Between oil seal and water seal, each plunger of our pump crosses an open, drained well. This part bridges the well and passes the water seal's thrust back to the oil seal. 900 a year.

Distances run forward from the oil seal's front face:
- Crankcase: 72 mm bore from 0 to 14 mm, widening near its mouth; the well's drain is at 47 mm.
- Slinger, 60 mm wide, moving with the plunger between 3 and 73 mm. It throws off water, which must reach the drain.
- Felt wick, 64 mm across, from 102 to 106 mm. It has two opposite tabs, 12 mm wide, that stick out past this part, and must be held from behind.
- Backing ring: 64.9 mm spigot from 106 to 111 mm, then a 71.8 mm shoulder.
- Plunger: 55 mm, passing through the front end.

The thrust is about 600 N. Salt water and oil are both present.

The thrust is small but the surroundings are wet, salty and oily, so I use acetal, turned from bar. It can't rust, and it won't score the plunger if they touch.

The tube is 71.8 mm outside and 111 mm long, from the oil seal to the backing ring's shoulder. A 64 mm bore leaves the slinger 2 mm all round. Near the front, a 4 mm thick collar with a 57 mm hole clears the plunger and backs the wick. The 65 mm rim beyond it takes the wick and the backing ring's spigot, and has two 13 mm slots for the tabs.

Six 12 mm holes at 47 mm let the water out above the drain. With 60° between them, one is always near the bottom, whichever way the sleeve is turned. They also set the weakest section: 600 N / 550 mm² is about 1.1 MPa.

The part in FreeCAD (millimetres):

```python
"""Seal sleeve."""

import FreeCAD as App
import Part
from FreeCAD import Vector

CASE_FRONT = 375
MOUTH_H = 84
GLAND_D = 72
GLAND_X = 246
WEEP_X = 305
SEAL_W = 10
WICK_X = -15
WICK_T = 4
WICK_D = 64
WICK_TAB = 12
SLEEVE_BORE = 64
BACKING_SPIGOT = 5
RING_BORE = 56

SLEEVE_X = GLAND_X + 2 + SEAL_W
SLEEVE_L, SLEEVE_RIM, SLEEVE_DRAIN = CASE_FRONT + WICK_X - SLEEVE_X, WICK_T + BACKING_SPIGOT, 12
SLEEVE_DRAINS = (0, 60, 120)  # six holes: it drains however it is turned

sleeve = Part.makeCylinder((GLAND_D - 0.2) / 2, SLEEVE_L + SLEEVE_RIM)
sleeve = sleeve.makeChamfer(0.5, [e for e in sleeve.Edges if isinstance(e.Curve, Part.Circle)])
sleeve = sleeve.cut(Part.makeCylinder((RING_BORE + 1) / 2, SLEEVE_L + SLEEVE_RIM))
sleeve = sleeve.cut(Part.makeCylinder(SLEEVE_BORE / 2, SLEEVE_L - 4))

# the rim round the wick sits on the backing ring's spigot, and takes the thrust of the low-pressure seal
sleeve = sleeve.cut(Part.makeCylinder((WICK_D + 1) / 2, SLEEVE_RIM, Vector(0, 0, SLEEVE_L)))
sleeve = sleeve.cut(
    Part.makeBox(MOUTH_H, WICK_TAB + 1, SLEEVE_RIM, Vector(-MOUTH_H / 2, -(WICK_TAB + 1) / 2, SLEEVE_L))
)

drain = Part.makeCylinder(
    SLEEVE_DRAIN / 2, 2 * GLAND_D, Vector(-GLAND_D, 0, WEEP_X - SLEEVE_X), Vector(1, 0, 0)
)
for a in SLEEVE_DRAINS:
    sleeve = sleeve.cut(drain.rotated(Vector(0, 0, 0), Vector(0, 0, 1), a))

result = sleeve.removeSplitter()
Part.show(result)
```
